Sixty times a year we need the housing that encloses a gripper's motor and joins the finger mechanism to the robot's wrist plate. With the plate's face as zero and z forward, the finger mechanism's flat back is at z 36, with M3 threads at x ±21, y ±14.6 and dowels of Ø3 at y ±14.6; the plate has M3 threads at x ±15, y ±28.3 and Ø3 dowels at x ±32 that stand 9 mm proud. The motor is Ø42 x 27 mm with a Ø16 pilot and four M3 threads on Ø30, its worm pushes back with up to 1,050 N on a Ø20 x 1.5 mm thrust washer level with the mechanism's back, and a 5 kg part hangs in the fingers.

The motor is round and must sit true to the worm, so the body is a cup turned from 6061-T6 bar: Ø70 outside, Ø58 inside, with a 6 mm floor at the front.

The 6 mm wall carries the long screws to the wrist plate. Their Ø3.4 holes run down its middle and leave 1.3 mm on each side, so a technician takes the gripper off from the front. Two reamed holes 9.5 mm deep slide over the plate's dowels first and guide it on.

The floor locates the motor's pilot in a Ø16 bore. A Ø20.2 recess 1.5 mm deep holds the thrust washer, so the worm's 1,050 N goes into the floor and not into the motor. The motor's screws come from the front in 3.2 mm counterbores, below the mechanism's back. The finger mechanism's screws go in from inside, beside the motor.

CAD program (OpenSCAD, mm):

```openscad
// Gripper body. Its z starts 6 mm behind the brief's zero: the wrist plate's face is at z 6 here, and the finger mechanism's back at z 42.

$fn = 96;
eps = 0.01;

DOWEL_D = 3;
BRACKET_T = 6;
GRIPPER_D = 70;
GRIPPER_FRONT = 42;
GRIPPER_BORE = 58;
GRIPPER_WALL = 6;
THRUST_WASHER = [10, 20, 1.5];
CLEAR_M3 = 3.4;

BODY_PCD = 64;
PALM_BOLTS = [21, 14.6];
BODY_DOWEL_PROUD = 9;

REAM_D = DOWEL_D + 0.02;
PILOT_D = 2.8;
BODY_DOWEL_DEPTH = BODY_DOWEL_PROUD + 0.5;
COUNTERSINK_D = DOWEL_D + 1;

function bolt_circle(r, count, start = 0) =
    [for (k = [0 : count - 1]) r * [cos(start + 360 * k / count), sin(start + 360 * k / count)]];

function corners(x, y) = [for (j = [-1, 1], i = [-1, 1]) [i * x, j * y]];

// The corners [r, z] of a turned profile; a third number is the chamfer at that corner.
function chamfered(profile) =
    let (n = len(profile))
    [for (i = [0 : n - 1])
        let (here = profile[i], p = [here[0], here[1]])
        each len(here) == 2 ? [p] :
            [for (step = [n - 1, 1])
                let (other = profile[(i + step) % n], q = [other[0], other[1]])
                p + (q - p) * here[2] / norm(q - p)]];

module at(places, z) {
    for (p = places)
        translate([p[0], p[1], z])
            children();
}

// Goes down from its mouth at z 0.
module hole(d, depth) {
    translate([0, 0, -depth])
        cylinder(d = d, h = depth + eps);
}

module gripper_body_profile() {
    inside = GRIPPER_FRONT - GRIPPER_WALL;
    recess = THRUST_WASHER[1] / 2 + 0.1;
    floor_z = GRIPPER_FRONT - THRUST_WASHER[2];
    polygon(chamfered([
        [GRIPPER_BORE / 2, BRACKET_T, 0.3],
        [GRIPPER_D / 2, BRACKET_T, 0.4],
        [GRIPPER_D / 2, GRIPPER_FRONT, 0.6],
        [recess, GRIPPER_FRONT, 0.3],
        [recess, floor_z],
        [8, floor_z, 0.3],
        [8, inside, 0.3],
        [GRIPPER_BORE / 2, inside]
    ]));
}

module body_dowel_hole() {
    countersink = (COUNTERSINK_D - REAM_D) / 2;
    hole(REAM_D, BODY_DOWEL_DEPTH);
    hole(PILOT_D, BODY_DOWEL_DEPTH + 0.8);
    translate([0, 0, -countersink])
        cylinder(r1 = REAM_D / 2, r2 = COUNTERSINK_D / 2 + eps, h = countersink + eps);
}

module gripper_body_holes() {
    // gripper screws
    at(corners(BODY_PCD / 2 * cos(62), BODY_PCD / 2 * sin(62)), GRIPPER_FRONT)
        hole(CLEAR_M3, GRIPPER_FRONT - BRACKET_T + eps);

    // palm screws
    at(corners(PALM_BOLTS[0], PALM_BOLTS[1]), GRIPPER_FRONT)
        hole(CLEAR_M3, GRIPPER_WALL + eps);

    // motor screws
    at(bolt_circle(15, 4, 45), GRIPPER_FRONT) {
        hole(CLEAR_M3, GRIPPER_WALL + eps);
        hole(6, 3.2);
    }

    // palm dowels
    at(bolt_circle(PALM_BOLTS[1], 2, 90), GRIPPER_FRONT)
        hole(REAM_D, GRIPPER_WALL + eps);

    // body dowels
    at(bolt_circle(BODY_PCD / 2, 2), BRACKET_T)
        mirror([0, 0, 1])
            body_dowel_hole();
}

difference() {
    rotate_extrude($fn = 192)
        gripper_body_profile();
    gripper_body_holes();
}
```
